Where two skirt panels of a floor robot meet on its side, something has to hold both edges and also prop the sheet floor above. Please design that piece; we need 160 a year.

Datum: the top of the steel base plate, at the seam. The inner faces of the skirts stand upright, 8.5 mm outside the plate's edge. Each panel has two M4 screws, 12 mm from the seam, at 23 and 103 mm above the plate. The underside of the floor is 124 mm above the plate, and one M4 screw comes down through it, 22 mm inward from the skirts' inner face. The load is the panels, the edge of the floor and the odd kick from a shoe. The skirts come off for service with nobody able to reach behind them. Dry, indoors.

With no reach behind the skirts, the threads must be in the bracket itself. I use 4 mm S235, laser cut, bent and tapped: an M4 thread gets almost six turns, and no loose nuts are needed.

The shape is an upright C, 124 mm high, so it fills the space between plate and floor. Its back lies flat against both panels and carries four threads, two for each side of the seam. At 48 mm wide it leaves 12 mm from each thread's centre to the edge.

Both lips point inward and are 34 mm long. The lower one crosses the 8.5 mm gap and still has about 25 mm on the base plate for welding. The upper one supports the floor and has the single thread, 22 mm from the back. Inside bends are 4 mm, equal to the thickness. It is powder coated together with the plate.

The model, in build123d:

```python
"""Skirt bracket."""

from build123d import *

SIDES = (-1, 1)
UP = (0, 0, 1)
PLATE = 4
BASE_T = 5
PLATE_Z = 27
POST_L = 124
PLATE_TOP = PLATE_Z + BASE_T
SKIRT_ROWS = (55, 135)
SKIRT_EDGE = 12
SKIRT_BRACKET_W, SKIRT_BRACKET_LIP, SKIRT_BRACKET_HOLE = 48, 34, 22


def seat(at, way=UP, x=None):
    """A place whose z axis points along way."""
    return Location(Plane(at, x_dir=x, z_dir=way))


def holes(places, d, depth=None):
    with Locations(*places):
        Hole(d / 2, depth)


def folded(points, radii, thickness, plane=Plane.XY):
    """The edge of a folded sheet, which lies left of the line through the points; radii are inside ones."""
    legs = [Vector(b) - Vector(a) for a, b in zip(points, points[1:])]
    along = [r + thickness * (a.cross(b).Z > 0) for r, a, b in zip(radii, legs, legs[1:])]
    with BuildSketch(plane) as edge:
        with BuildLine():
            FilletPolyline(*points, radius=along)
            offset(amount=thickness, side=Side.LEFT)
        make_face()
    return edge.sketch


def channel(height, width, lip, screw):
    """An upright C with its back on x = 0 and its lips toward -x; the upper lip is tapped."""
    with BuildPart() as bracket:
        extrude(folded([(-lip, 0), (0, 0), (0, height), (-lip, height)], [PLATE] * 2, PLATE, Plane.XZ), width / 2, both=True)
        holes([(-screw, 0, height)], 4, PLATE)
    return bracket.part


with BuildPart() as bracket:
    add(channel(POST_L, SKIRT_BRACKET_W, SKIRT_BRACKET_LIP, SKIRT_BRACKET_HOLE))
    holes([seat((0, side * SKIRT_EDGE, z - PLATE_TOP), (1, 0, 0)) for z in SKIRT_ROWS for side in SIDES], 4, PLATE)

result = bracket.part
```
